Six leads, three of 4.5 mm, one of 4 mm and two of 3 mm, lie along a flat metal tray and then drop over its end. Design the piece that carries them over that edge without a kink.

Measure from the tray's end, positive inwards along the tray. The tray is 2 mm thick and 38 mm wide. It has two 3.4 mm holes at 6 and 22 mm, on the leads' centre line, open from below. That line is 18 mm from the tray's nearer long edge. The foot of a cable chain begins at 96 mm. The leads hang down about 46 mm beyond the end.

The leads do not slide here, and their own weight is the only load. The tray rides on a moving gantry, outdoors in sun and dust. Five a year.

A curved channel with closed sides would need several set-ups on a mill, and five a year do not justify a mould. I print it in PA12 powder.

The piece is an arch of 58 mm radius and 103 mm long, which stands 22 mm above the tray's top and goes down to 36 mm below it. It reaches 52 mm past the tray's end, keeps the leads off the sheet's edge and turns them down over a curve. On the tray it ends 44 mm short of the chain's foot.

A channel 20 mm wide and 9 mm deep follows the arch between 3 mm walls. Its floor has a 49 mm radius and runs out level with the tray, so the leads climb without a step. A floor that ended 17 mm past the tray's end would have turned only 28° down, and the leads would bend through the other 62° over its edge: the very kink that this piece should prevent. So past the tray's end the walls and a floor 3 mm thick follow the same arcs down to 36 mm below the tray's top, and the floor's last edge is rounded to 1 mm. The floor is upright there, 43 mm past the tray's end, close to where the leads hang. I ask the designer of the leads' route to let them hang straight down to that edge, 36 mm below the tray's top, and to turn them aside only below it.

Two 2.3 mm pilot holes, 8.5 mm deep, take tapping screws from below. They sit where the floor is 13 and 10 mm thick, so they stay closed at the top.

The model, in FreeCAD:

```python
"""Cable bow. An arched channel that leads the cables over the tray's end.

Origin on the tray's top, at the first screw hole, 6 mm inwards of the tray's end; x points inwards, z up.
"""

import FreeCAD as App
import Part
from FreeCAD import Vector

PILOT = 2.3  # for 2.9 tapping screws in plastic
CHAIN_W = 26
BOW_R = 58
BOW_RISE = 22
BOW_FLOOR, BOW_EDGE = 3, 1  # the floor's thickness past the tray's end, and the rounding of its last edge
BOW_SCREWS = (0, 16)
TRAY_END = -6
BACK, UP = Vector(0, 1, 0), Vector(0, 0, 1)


def bow_section(r, edge=0):
    """Up to the radius r: solid on the tray, and past its end a band that goes on until it is upright. edge: the rounding of its last edge."""
    under, centre = BOW_R - 9 - BOW_FLOOR, BOW_RISE - BOW_R
    on_arc = lambda radius, x: Vector(x, 0, centre + (radius ** 2 - x ** 2) ** 0.5)
    foot = Vector((r ** 2 - centre ** 2) ** 0.5, 0, 0)
    corner = Vector(TRAY_END, 0, 0)
    start = end = on_arc(r, -r)
    rounding = []
    if edge:
        x = -((r - edge) ** 2 - edge ** 2) ** 0.5  # the middle of the rounding
        start = on_arc(r, x * r / (r - edge))
        end = Vector(x, 0, centre)
        middle = Vector(x - edge * 0.5 ** 0.5, 0, centre + edge - edge * 0.5 ** 0.5)
        rounding = [Part.Arc(end, middle, start).toShape()]
    edges = [
        Part.Arc(start, on_arc(r, 0), foot).toShape(),
        Part.LineSegment(foot, corner).toShape(),
        Part.LineSegment(corner, on_arc(under, TRAY_END)).toShape(),
        Part.Arc(on_arc(under, TRAY_END), on_arc(under, -under / 2), on_arc(under, -under)).toShape(),
        Part.LineSegment(on_arc(under, -under), end).toShape(),
    ]
    return Part.Face(Part.Wire(edges + rounding))


floor, wall = bow_section(BOW_R - 9, BOW_EDGE), bow_section(BOW_R)

bow = floor.translated(BACK * (3 - CHAIN_W / 2)).extrude(BACK * (CHAIN_W - 6))
walls = []
for y in (-CHAIN_W / 2, CHAIN_W / 2 - 3):  # the side walls
    walls.append(wall.translated(BACK * y).extrude(BACK * 3))
bow = bow.multiFuse(walls).removeSplitter()
for x in BOW_SCREWS:
    bow = bow.cut(Part.makeCylinder(PILOT / 2, 8.5, Vector(x, 0, 0), UP))

result = bow
Part.show(result)
```
